A cargo drone stands on two of these, one on each side. Datum: hub centre at arm height; the ground is at z −595 mm.

1. It is held in two sockets, bore 25.3 mm, that run along x from 48 to 128 at y ±221, z −54. An M5 bolt crosses each along y, at x 88.
2. A battery 240 mm wide slides out along x, between z −145 and −40, and must pass.
3. Blades sweep outside radius 420 mm, near z −94.
4. The ground contact must lie at least 350 mm out in x and be 500 mm long in y.
5. A brace will be welded across it at z −299.
6. A hard landing pushes up with 690 N at each end of the contact.

100 a year, for outdoor use.

One bent tube can be both uprights and the skid, with no joint at the ground. I use 6061, 25 by 3 mm, bought solution-treated (T4), bent so on a 75 mm radius and aged after welding. Annealed tube won't do, as ageing doesn't harden it.

Both ends lie level in their sockets, 442 mm apart, so the battery passes between them. The uprights then lean out 20 degrees and spread toward the ground. At blade height they stand about 315 mm from the centre, well inside the sweep. The skid's axis lies at x 387, with some 600 mm of straight tube on the ground.

The worst section is at the socket's mouth. There 690 N acts 259 mm out and gives 179 N m, or 175 MPa, below the yield of aged 6061. The 5.5 mm bolt holes lie 40 mm inside the socket, away from that peak. They are drilled after welding, so that heat can't shift them.

The model, in OpenSCAD:

```openscad
// Leg.

$fn = 96;

ARM_HEIGHT = 595;
CLEAR_5 = 5.5;  // ISO 273, medium
LEG_D = 25;
LEG_WALL = 3;
LEG_BEND = 75;
LEG_LEAN = 20;
SKID_X = 387;
SKID_Y = 404;
SKID_Z = LEG_D / 2 - ARM_HEIGHT;
HIP_Y = 221;
HIP_Z = -54;
LEG_END_X = 50;
HIP_X = 88;
BEND_STEPS = 36;

// Holes at [x, z] that enter at y from the +y or -y side.
module side_holes(y, side, points, d, depth) {
    for (p = points)
        translate([p[0], y, p[1]])
            rotate([side * 90, 0, 0])
                cylinder(d = d, h = depth);
}

// The middle of a leg's upright at a height.
function on_leg(z, side = 1) = [
    SKID_X - (z - SKID_Z) * tan(LEG_LEAN),
    side * (SKID_Y + (HIP_Y - SKID_Y) * (z - SKID_Z) / (HIP_Z - SKID_Z)),
    z
];

function leg_corners() = [
    [LEG_END_X, HIP_Y, HIP_Z],
    on_leg(HIP_Z),
    on_leg(SKID_Z),
    on_leg(SKID_Z, -1),
    on_leg(HIP_Z, -1),
    [LEG_END_X, -HIP_Y, HIP_Z]
];

function unit(v) = v / norm(v);

// Vector w turned by angle a about the unit axis k.
function turn(w, k, a) =
    w * cos(a) + cross(k, w) * sin(a) + k * (k * w) * (1 - cos(a));

// Direction of the straight after corner i, and the axis and angle of the bend there.
function heading(points, i) = unit(points[i + 1] - points[i]);
function bend_axis(points, i) = unit(cross(heading(points, i - 1), heading(points, i)));
function bend_angle(points, i) = acos(heading(points, i - 1) * heading(points, i));

// A direction square to the straight after corner i, carried along without twist.
// The first straight must not run along z.
function across(points, i) =
    i == 0
        ? unit(cross(heading(points, 0), cross([0, 0, 1], heading(points, 0))))
        : turn(across(points, i - 1), bend_axis(points, i), bend_angle(points, i));

// Sections along a bent line, each as [centre, direction, across].
function stations(points, radius) =
    let (last = len(points) - 1)
    [
        [points[0], heading(points, 0), across(points, 0)],
        for (i = [1 : last - 1])
            let (
                u = heading(points, i - 1),
                w = across(points, i - 1),
                k = bend_axis(points, i),
                angle = bend_angle(points, i),
                start = points[i] - u * radius * tan(angle / 2),
                inward = cross(k, u)
            )
            for (s = [0 : BEND_STEPS])
                let (a = angle * s / BEND_STEPS)
                [
                    start + radius * (u * sin(a) + inward * (1 - cos(a))),
                    turn(u, k, a),
                    turn(w, k, a)
                ],
        [points[last], heading(points, last - 1), across(points, last - 1)]
    ];

function ring(station, r) =
    let (x = station[2], y = cross(station[1], station[2]))
    [for (i = [0 : $fn - 1])
        station[0] + r * (x * cos(360 * i / $fn) + y * sin(360 * i / $fn))];

module bent_tube(points, radius, d, wall) {
    path = stations(points, radius);
    n = len(path);

    // Out along the outer skin and back along the bore.
    rings = [
        for (j = [0 : n - 1]) ring(path[j], d / 2),
        for (j = [n - 1 : -1 : 0]) ring(path[j], d / 2 - wall)
    ];
    m = len(rings);

    polyhedron(
        points = [for (r = rings) each r],
        faces = [
            for (j = [0 : m - 1], i = [0 : $fn - 1])
                let (next_j = (j + 1) % m, next_i = (i + 1) % $fn)
                [
                    j * $fn + i,
                    next_j * $fn + i,
                    next_j * $fn + next_i,
                    j * $fn + next_i
                ]
        ],
        convexity = 8
    );
}

module leg() {
    difference() {
        bent_tube(leg_corners(), LEG_BEND, LEG_D, LEG_WALL);
        for (side = [1, -1])
            side_holes(side * (HIP_Y + LEG_D), side, [[HIP_X, HIP_Z]], CLEAR_5, 2 * LEG_D);
    }
}

leg();
```
